A small gear pump on the end of the shaft oils a vacuum pump at up to 3 bar. This part houses its gears; 400 a year. Datum: centre of its inner face; x to the right, y up, z outward; mm.

- Plate behind it: recess 106 in diameter, its floor at z −0.8, with a 1 mm rubber gasket squeezed to 0.8 between; four M6 threads on radius 47, at 45° to x.
- Shaft bearing at x −17: its 52 outer ring stands up to z 2.2, locates this part and is clamped by it. A 32 collar on the shaft reaches z 4.2.
- Spindle at x −17: 10 in diameter, lip seal 10×16×4, vacuum behind.
- Gears: 33.2 outside, 3.96 wide, at x −17 and 12.2; the second runs on a 6 mm pin. Suction above the mesh, delivery below.
- Cap at z 14, flat inside; its skirt, 105.2 in bore, fits over this part down to z 7.5.
- Ducts in the plate: suction x 28.3, y 15; delivery x 34.2, y 0, shut by a sprung 8 mm ball centred at z 4.7.
- An oil jet at x 16, reaching z 2.2, must feed the bearing.

Narrow gaps round the gears keep oil from slipping back to the suction side. Jets further on set how much arrives, and a relief valve spills the rest. The body is turned from continuously cast iron bar, its rooms are milled and its face is ground to suit the gears. Each room is 4 mm deep and 33.36 mm across, which leaves 0.02 mm on each side of a gear and 0.08 mm at its tips.

A 52 mm bore in the back, 2.2 mm deep, fits over the bearing's ring. It centres the spindle's hole and clamps the ring. Inside it a room 4.6 mm deep clears the collar by 0.4 mm, and a 14 mm channel leads the jet's oil to the bearing.

Both ducts lie beyond the second gear, so two 6 mm oilways curve round it to the mesh. A 5 mm land parts them there. The delivery hole ends in a 90° seat for the ball.

A 2 mm groove takes oil that leaks to the spindle back to the suction side, which keeps delivery pressure off the lip seal. An O-ring groove faces the cap.

The model, in build123d:

```python
"""Oil pump body."""

from math import acos, asin, cos, degrees, radians, sin
from build123d import *

BREAK = 0.5
CHAMFER = 1
GASKET_GAP = 0.8
PORT_THREAD = 16
PORT_PITCH = 1.5
SEAL_RING = 1.5
BALLAST_TAP = 13.2
BALL_ROOM, BALL_ROOM_END, BALL_SEAT_D = 10, 1.5, 5  # a seat of 90 degrees
BALL_Z = 0.84
BALL_STOP_D = 9.6
BALLAST_DEPTH = BALLAST_TAP + 3 * PORT_PITCH + 0.3 * (PORT_THREAD - PORT_PITCH - BALL_STOP_D)  # taken from the vacuum pump's air valve, which has the same ball and stop
BALL_AT, BALL_ROOM_L = (BALLAST_DEPTH + SEAL_RING + z for z in (BALL_Z, BALL_ROOM_END))  # from the foot of the stop, on which the ball's spring stands
PICKUP_RISE = 15
GEAR_MODULE = 2
GEAR_TEETH = 14
GEAR_SHIFT = 0.3
GEAR_CENTRES = GEAR_MODULE * (GEAR_TEETH + 2 * GEAR_SHIFT)  # which leaves 0.12 of backlash
GEAR_D = GEAR_CENTRES + 2 * GEAR_MODULE
GEAR_ROOM = 4
GEAR_TIP_GAP = 0.08
GEAR_ROOM_D = GEAR_D + 2 * GEAR_TIP_GAP
OIL_PUMP_D = 105
OIL_PUMP_T = 14
OIL_PUMP_RING = (78, 2)
OIL_PUMP_SUNK = 8
GEAR_FLOOR = OIL_PUMP_T - GEAR_ROOM
OILWAY_R, OILWAY_W, OILWAY_DEPTH, MESH_LAND = 22, 6, 5, 5  # both oilways run round the idler, and a land parts them under the mesh
LEAK_W, LEAK_ANGLE = 2, 35  # a groove leads what leaks to the seal back to the suction side
SPINDLE_SEAL, SPINDLE_SEAL_SUNK, SPINDLE_HOLE = (10, 16, 4), 4.2, 11
IDLER_PIN, IDLER_FIT = (6, 10), 0.015
FEED_VALVE_SUNK = 16  # the feed valve's stop stands this deep in the rear plate, and its seat is in the oil pump
REAR_PLATE_T = 30
CAP_OFFSET = 17
CAP_SCREW_R = 47
BEARING_ROOM, JET_CHANNEL, BEARING_ROOM_DEPTH = 44, 14, 4.6  # in the back of the oil pump
JET_X = 33
REAR_BEARING = (25, 35.5, 52, 20.6)
REAR_BEARING_AT = 4.4
OIL_PUMP_AT = REAR_PLATE_T - OIL_PUMP_SUNK
REGISTER_L = REAR_BEARING_AT + REAR_BEARING[3] - OIL_PUMP_AT - GASKET_GAP  # the oil pump centres on the rear bearing's outer ring, and clamps it
CLEAR = {4: 4.5, 5: 5.5, 6: 6.6, 8: 9, 10: 11, 12: 13.5, 16: 17.5}
DOWN = (0, 0, -1)
RIGHT = (1, 0, 0)
CUT = Mode.SUBTRACT


def polar(r, angle, centre=(0, 0)):
    return centre[0] + r * cos(radians(angle)), centre[1] + r * sin(radians(angle))


def circle_of(r, count, start=45, centre=(0, 0)):
    return [polar(r, start + k * 360 / count, centre) for k in range(count)]


def facing(point, way):
    """A place whose z points that way."""
    return Plane(point, x_dir=(0, way[0], 0) if way[0] else RIGHT, z_dir=way).location


def on_face(place, points, z=0):
    return [place * Pos(x, y, z) for x, y in points]


SPINDLE_AT, IDLER_AT, INTAKE_ANGLE = (-CAP_OFFSET, 0), (GEAR_CENTRES - CAP_OFFSET, 0), degrees(asin(PICKUP_RISE / OILWAY_R))
INTAKE_AT, DELIVERY_AT = polar(OILWAY_R, INTAKE_ANGLE, IDLER_AT), polar(OILWAY_R, 0, IDLER_AT)
CAP_SCREWS = circle_of(CAP_SCREW_R, 4)


def outline(points, plane=Plane.XY, radius=0):
    """A closed outline on a plane. A third number on a point rounds that corner, and radius rounds them all."""
    with BuildSketch(plane) as sketch:
        with BuildLine():
            Polyline(*(point[:2] for point in points), close=True)
        make_face()
        if radius:
            fillet(sketch.vertices(), radius)
        for x, y, r in (point for point in points if len(point) == 3):
            fillet(sketch.vertices().sort_by_distance((x, y, 0))[0], r)
    return sketch.sketch


def turned(section, axis=Axis.Z, mode=Mode.ADD):
    """Revolves a half section, given as radius and length, that is filled in to the axis."""
    closed = [(0, section[0][1]), *section, (0, section[-1][1])]
    revolve(outline(closed, Plane.XZ if axis == Axis.Z else Plane.XY), axis, mode=mode)


def oblong(place, pitch, width, z0, z1, mode=Mode.ADD):
    """A pad or pocket with round ends, whose centres lie that far apart along x."""
    with BuildSketch(Plane(place).offset(z0)) as sketch:
        SlotCenterToCenter(pitch, width)
    extrude(sketch.sketch, z1 - z0, mode=mode)


def sink(places, profile):
    """Cuts a round hole of that half section at each place."""
    with BuildPart() as tool:
        revolve(outline([(0, profile[0][1]), *profile], Plane.XZ), Axis.Z)
    with Locations(*places):
        add(tool.part, mode=CUT)


def drill(places, d, depth, flat=False):
    sink(places, [(d / 2, 0), (d / 2, -depth), (0, -depth - (0 if flat else 0.3 * d))])


def ball_seat(place, depth):
    """The room of a ball, which ends in a seat of 90 degrees."""
    sink([place], [(BALL_ROOM / 2, 0), (BALL_ROOM / 2, -depth), (0, -depth - BALL_ROOM / 2)])


def groove_depth(ring):
    """An O-ring is squeezed by about 22%."""
    return round(0.78 * ring[1], 1)


def groove_radii(ring):
    return ring[0] / 2, ring[0] / 2 + 1.3 * ring[1]


def ring_groove(place, ring):
    with BuildSketch(Plane(place)) as sketch:
        Circle(groove_radii(ring)[1])
        Circle(groove_radii(ring)[0], mode=CUT)
    extrude(sketch.sketch, -groove_depth(ring), mode=CUT)


def barrel(d, start, end, first=0, last=0):
    """Half section of a plain round, with a chamfer at either end."""
    r = d / 2
    return ([(r - first, start)] if first else []) + [(r, start + abs(first)), (r, end - abs(last))] + ([(r - last, end)] if last else [])


def oilway(side):
    """The middle of the suction oilway above the mesh (side 1), or of the delivery below it (side -1)."""
    start, end = INTAKE_ANGLE if side > 0 else 0, side * degrees(acos(-GEAR_CENTRES / 2 / OILWAY_R))
    with BuildLine():
        arc = CenterArc(IDLER_AT, OILWAY_R, start, end - start)
        port = Line(arc @ 1, ((arc @ 1).X, side * (MESH_LAND + OILWAY_W) / 2))
    return arc, port


def oil_pump_back(point):
    return facing((*point, 0), DOWN)


top = Pos(0, 0, OIL_PUMP_T)
with BuildSketch(Plane(top)) as oilways:
    for arc, port in map(oilway, (1, -1)):
        SlotArc(arc, OILWAY_W)
        SlotCenterPoint(port @ 0.5, port @ 1, OILWAY_W)
    SlotCenterPoint(polar(GEAR_D / 4, LEAK_ANGLE, SPINDLE_AT), SPINDLE_AT, LEAK_W)
with BuildPart() as body:
    turned(barrel(OIL_PUMP_D, 0, OIL_PUMP_T, BREAK, CHAMFER))
    drill(on_face(top, [SPINDLE_AT, IDLER_AT]), GEAR_ROOM_D, GEAR_ROOM, flat=True)
    extrude(oilways.sketch, -OILWAY_DEPTH, mode=CUT)
    ring_groove(top, OIL_PUMP_RING)
    drill([Pos(*SPINDLE_AT, GEAR_FLOOR)], SPINDLE_SEAL[1], SPINDLE_SEAL_SUNK, flat=True)
    drill([Pos(*SPINDLE_AT, GEAR_FLOOR)], SPINDLE_HOLE, GEAR_FLOOR)
    drill([Pos(*IDLER_AT, GEAR_FLOOR)], IDLER_PIN[0] - IDLER_FIT, GEAR_FLOOR)
    drill(on_face(top, CAP_SCREWS), CLEAR[6], OIL_PUMP_T)
    drill([oil_pump_back(SPINDLE_AT)], REAR_BEARING[2], REGISTER_L, flat=True)
    drill([oil_pump_back(SPINDLE_AT)], BEARING_ROOM, BEARING_ROOM_DEPTH, flat=True)
    oblong(Pos(JET_X / 2 - CAP_OFFSET, 0), JET_X, JET_CHANNEL, 0, BEARING_ROOM_DEPTH, CUT)  # leads oil from the jet to the bearing
    ball_seat(oil_pump_back(DELIVERY_AT), BALL_ROOM_L - FEED_VALVE_SUNK - GASKET_GAP)
    drill([oil_pump_back(point) for point in (DELIVERY_AT, INTAKE_AT)], BALL_SEAT_D, GEAR_FLOOR, flat=True)

result = body.part
```
